- Earths a plug-in switch box to the busway's housing. It must touch before the live stabs do, each time the box is fitted.
- Datums: the inner face of the box's side wall, and the axis of an M5 earth screw through that wall. The seating face on the busway is 13 mm below this axis.
- Earth lug: tapped for that screw, 14 mm high, on the inside of the wall.
- Box floor: 11.5 mm below the screw's axis. A slot in it, 26 mm along the wall and 10 mm across, has its middle 17 mm from the wall.
- Busway: the earthed housing is met on the side toward the box's centre, and lies nearer the seating face than the bars. The stabs' tips reach 23.3 mm behind the seating face.
- 3,000 a year, for indoor use.

Earth has to arrive first and stay pressed on, so the contact is a spring: a 24 x 1 mm strip of beryllium copper. At 3,000 a year it is laser cut rather than blanked, then bent and tinned.

One screw clamps the strip directly between the wall and the earth lug, so, with the wall's paint masked there, branch earth, box and busway meet at one joint. From there it runs along the floor and down through the slot. The floor under it, and the slot with 1 mm to spare at each edge, keep it from turning about its single screw.

The tip reaches 23.7 mm behind the seating face, slightly further than the stabs. Above it the strip bulges 4.7 mm toward the box's centre, and this bulge presses on the housing. The tip slopes back, so it slides in past the edge. Because the housing lies nearer than the bars, earth should make first. The order and the contact force are to be tested in the outlet.

The part in CadQuery (millimetres):

```python
"""Earth finger."""

from math import tan
import cadquery as cq

SKIN = 1.5
M5_CLEAR = 5.5
BOX_W = 234
BACK = 25
FLOOR = BACK + SKIN
STAB_T = 1
EARTH_Z = 38
FINGER_Y = -100
FINGER_W = 24


def bent(points, t, r):
    """Section of sheet t thick along a centre line; r is the inner radius."""
    points = [cq.Vector(*point) for point in points]
    path = [(points[0], (points[1] - points[0]).normalized())]
    for a, corner, b in zip(points, points[1:], points[2:]):
        before, after = (corner - a).normalized(), (b - corner).normalized()
        setback = (r + t / 2) * tan(before.getAngle(after) / 2)
        path += [(corner - before * setback, before), (corner + after * setback, after)]
    path.append((points[-1], (points[-1] - points[-2]).normalized()))

    left = [(at.x - d.y * t / 2, at.y + d.x * t / 2) for at, d in path]
    right = [(at.x + d.y * t / 2, at.y - d.x * t / 2) for at, d in path]
    outline = left + right[::-1]

    # Straights and bends alternate along each side, with a straight across the end
    section = cq.Workplane("YZ").moveTo(*outline[0])
    for i, point in enumerate(outline[1:], 1):
        if i % 2 or i == len(path):
            section = section.lineTo(*point)
        else:
            section = section.tangentArcPoint(point, relative=False)
    return section.close()


wall, floor, y = STAB_T / 2, FLOOR - EARTH_Z + STAB_T / 2, FINGER_Y + BOX_W / 2 - SKIN
result = (
    bent([(wall, 7), (wall, floor), (y, floor), (y, -20), (y + 5, -30), (y + 2, -36.5)], STAB_T, 2)
    .extrude(FINGER_W / 2, both=True)
    .cut(cq.Workplane("XZ").circle(M5_CLEAR / 2).extrude(2 * STAB_T, both=True))
)
```
